Over the battery bay of an outdoor tracked vehicle lies a hinged lid that also serves as a load deck for 500 N. The datum is the hinge pin, at the lid's front. The opening starts 26.5 mm behind the pin and is 530 mm long and 622 mm wide; its frame's top is 2.5 mm below the pin. A sponge seal stands round the opening, 15 mm wide and 24 mm high, and should be squeezed by about a quarter; it then pushes back with about 140 N. The hinge has a 1 mm upright leaf behind the pin with five 4 mm rivets, 10.5 mm above it and 120 mm apart. Two screw blocks stand 586 mm behind the pin, their tops 4.5 mm above it; two tabs, welded to the lid's rear edge, are screwed down on them. A 20 mm square tube that carries a target bracket is welded under the lid, 385.5 mm behind the pin; a tongue of the deck lies 0.5 mm under each of its ends. We make 40 vehicles a year.

A tray turned upside down suits this: a flat top with a rim that keeps rain off the seal and stiffens the edge. It is 1.5 mm S235, laser-cut and flanged on all four sides. The welded tube takes the bracket's load and helps the middle to bear the 500 N.

The top is 578 x 670 mm, 24 mm beyond the opening all round. That covers the 15 mm seal and leaves 7.5 mm between seal and rim. Behind, about 6 mm remain to the screw blocks.

The underside lies 15 mm above the pin, so the gap over the frame is 17.5 mm and the seal is squeezed by 27 %. The rim is 17 mm high and ends 2 mm above the frame, so the lid doesn't sit on its edge. Nor could the seal's 140 N bear the 500 N: the hinge and the two tabs do, and the deck's tongues too once the tube has sunk 0.5 mm.

The front rim carries the five 4.2 mm rivet holes. They begin only 0.9 mm from the bend, and folding would pull them oval, so they are not laser-cut but drilled through the hinge's leaf after folding. The flanges stop 3 mm short of the corners, which need no welding and let water out.

The model, in build123d:

```python
"""Middle lid, drawn where it lies in the vehicle: X runs aft, Y to the right, Z up. The hinge pin lies along Y at x = -239.5, z = 533.5."""

import math
from build123d import *

UP = (0, 0, 1)
DOWN = (0, 0, -1)
FORE = (-1, 0, 0)
AFT = (1, 0, 0)
RIVET_HOLE = 4.2
HULL_T, TRIM_T = 2, 1.5  # sheet thicknesses
LEDGE_Z = 524
DECK_Z = LEDGE_Z + 2 * HULL_T
HATCHES = {"Middle": (-237, 341, [-215 + i * 133 for i in range(4)]), "Rear": (419, 764, [470 + i * 78 for i in range(4)])}
LID_Y, LID_Z, LID_H = 335, 550, 17
FRAME_T = 3
FRAME_Z = DECK_Z + FRAME_T
HINGE_T = 1
HINGE_R = 2.5
HINGE_HOLE = 10.5
HINGE_Z = FRAME_Z + HINGE_R
HINGE_HOLES = [60 * i for i in range(-5, 6)]


def at(point, z=UP, x=None):
    """A place with its z axis along z; unless given, its x axis points aft, or up where z runs lengthwise."""
    z = Vector(z).normalized()
    return Location(Plane(origin=point, x_dir=x or (UP if abs(z.X) > 0.99 else Vector(AFT) - z * z.X), z_dir=z))


def both(half):
    """A facet from its right half."""
    return [*half, *((x, -y, z) for x, y, z in reversed(half))]


def normal_of(facet):
    return sum((a.cross(b) for a, b in zip(facet, facet[1:] + facet[:1])), Vector()).normalized()


def flange(a, b, way, height, inset=0):
    """A rectangular flange on the edge from a to b, which ends short of the corners by inset."""
    a, b, way = Vector(a), Vector(b), Vector(way).normalized() * height
    step = (b - a).normalized() * inset
    return [a + step, b - step, b - step + way, a + step + way]


def folded(t, side, *facets, inside=None):
    """Sheet of thickness t laid on the facets, on that side of the first one. Each further facet begins with the
    edge by which it hangs on an earlier one; the bend there has that inside radius, or one of t."""
    inside = inside or t
    facets = [[Vector(p) for p in facet] for facet in facets]
    if normal_of(facets[0]).dot(Vector(side)) < 0:
        facets[0].reverse()
    setbacks, bends = [[0] * len(facet) for facet in facets], []
    for child, facet in enumerate(facets[1:], 1):
        parent, edge, along = next((k, i, (q - p).normalized()) for k, f in enumerate(facets[:child]) for i, (p, q) in enumerate(zip(f, f[1:] + f[:1]))
                                   if all((v - p).cross((q - p).normalized()).length < 1e-4 for v in facet[:2]))
        if (facet[1] - facet[0]).dot(along) > 0:
            facet[:] = facet[1::-1] + facet[:1:-1]
        n, m = normal_of(facets[parent]), normal_of(facet)
        radius = inside + t if n.cross(m).dot(along) < 0 else -inside
        setbacks[parent][edge] = setbacks[child][0] = abs(radius) * math.tan(math.radians(n.get_angle(m)) / 2)
        bends.append((parent, edge, child, along, n, m, radius))
    flats = []
    for facet, back in zip(facets, setbacks):
        ways = [(q - p).normalized() for p, q in zip(facet, facet[1:] + facet[:1])]
        flats.append([p + (ways[i] * back[i - 1] - ways[i - 1] * back[i]) / ways[i - 1].cross(ways[i]).dot(normal_of(facet)) for i, p in enumerate(facet)])
    with BuildPart() as sheet:
        extrude(Face(Wire.make_polygon(flats[0])), t, dir=normal_of(flats[0]))
        for parent, edge, child, along, n, m, radius in bends:
            p, q = flats[parent][edge], flats[parent][(edge + 1) % len(flats[parent])]
            a = p + along * max(0, (flats[child][1] - p).dot(along))
            b = q + along * min(0, (flats[child][0] - q).dot(along))
            revolve(Face(Wire.make_polygon([a, b, b + n * t, a + n * t])), Axis(a + n * radius, n.cross(m)), n.get_angle(m))
            extrude(Face(Wire.make_polygon(flats[child])), t, dir=m)
    return sheet.part


def holes(places, diameter, depth=6):
    """Holes along the z axis of each place, depth to each side of it."""
    with Locations(*places):
        Cylinder(diameter / 2, 2 * depth, mode=Mode.SUBTRACT)


def lid_rivets(hatch):
    return [at((HATCHES[hatch][0] - HINGE_T, y, HINGE_Z + HINGE_HOLE), FORE) for y in HINGE_HOLES[1::2]]


hatch = "Middle"

top = both([(x, LID_Y, LID_Z) for x in HATCHES[hatch][:2]])
with BuildPart() as piece:
    add(folded(TRIM_T, DOWN, top, *(flange(a, b, DOWN, LID_H, 2 * TRIM_T) for a, b in zip(top, top[1:] + top[:1]))))
    holes(lid_rivets(hatch), RIVET_HOLE, 3)

result = piece.part
```
